Two welded beam sections of a robot track meet end to end, and this part ties their side walls together across the joint, one on each side of the beam. The walls are 12 mm thick and 374 high. Each has two M12 threads, 70 mm from the joint and 60 above and below mid-height. Separate pins line the sections up. When a carriage rolls over the joint, each wall sees a sagging moment of up to 1.5 kNm; the top plates butt and act as the hinge, 140 and 260 mm above the two rows of threads. The yearly need is 600.

Since pins do the aligning, this plate only has to clamp. Its four holes are 13.5 mm for M12, on 140 x 120, so the screws never fight the pins.

About the butting top plates, a lower screw must hold 1,500 × 0.26 / (0.26² + 0.14²) = 4.5 kN. An M12 tightened to some 40 kN gives 6 kN of friction at 0.15, so the joint doesn't slip into the holes' play.

The plate is 220 x 180 x 12, the same thickness as the walls it joins. That leaves 40 mm from the holes to the ends and 30 to the long edges. The two rows together pull with about 7 kN, and the section through two holes has 153 × 12 = 1,836 mm², so the stress is under 7 MPa. S235 is ample. It is one laser cut with R10 corners, then painted, but not on its back or under the screw heads, and the walls stay bare behind it too. Screws this short stretch by only some 0.06 mm; if paint crept by a quarter of that, friction would fall to 30 × 0.15 = 4.5 kN, with nothing in hand. Bare edges are touched up once the screws are tight.

CAD program (FreeCAD, mm):

```python
"""Fishplate."""

import FreeCAD as App
import Part
from FreeCAD import Vector

CLEAR = {3: 3.4, 4: 4.5, 5: 5.5, 6: 6.6, 8: 9, 10: 11, 12: 13.5, 16: 17.5, 20: 22}
SIDES = (-1, 1)


def corners(length, width):
    return [(i * length / 2, j * width / 2) for i in SIDES for j in SIDES]


def rounded_plate(length, width, radius, thickness):
    """A plate with rounded upright edges, centred on the origin."""
    plate = Part.makeBox(length, width, thickness, Vector(-length / 2, -width / 2, 0))
    upright = [e for e in plate.Edges if e.BoundBox.ZLength > thickness / 2]
    return plate.makeFillet(radius, upright)


WALL_THICKNESS = 12
SPLICE_SCREWS = corners(140, 120)

thickness = WALL_THICKNESS

plate = rounded_plate(220, 180, 10, thickness)
holes = [Part.makeCylinder(CLEAR[12] / 2, thickness + 2, Vector(x, y, -1)) for x, y in SPLICE_SCREWS]

result = plate.cut(holes)
Part.show(result)
```
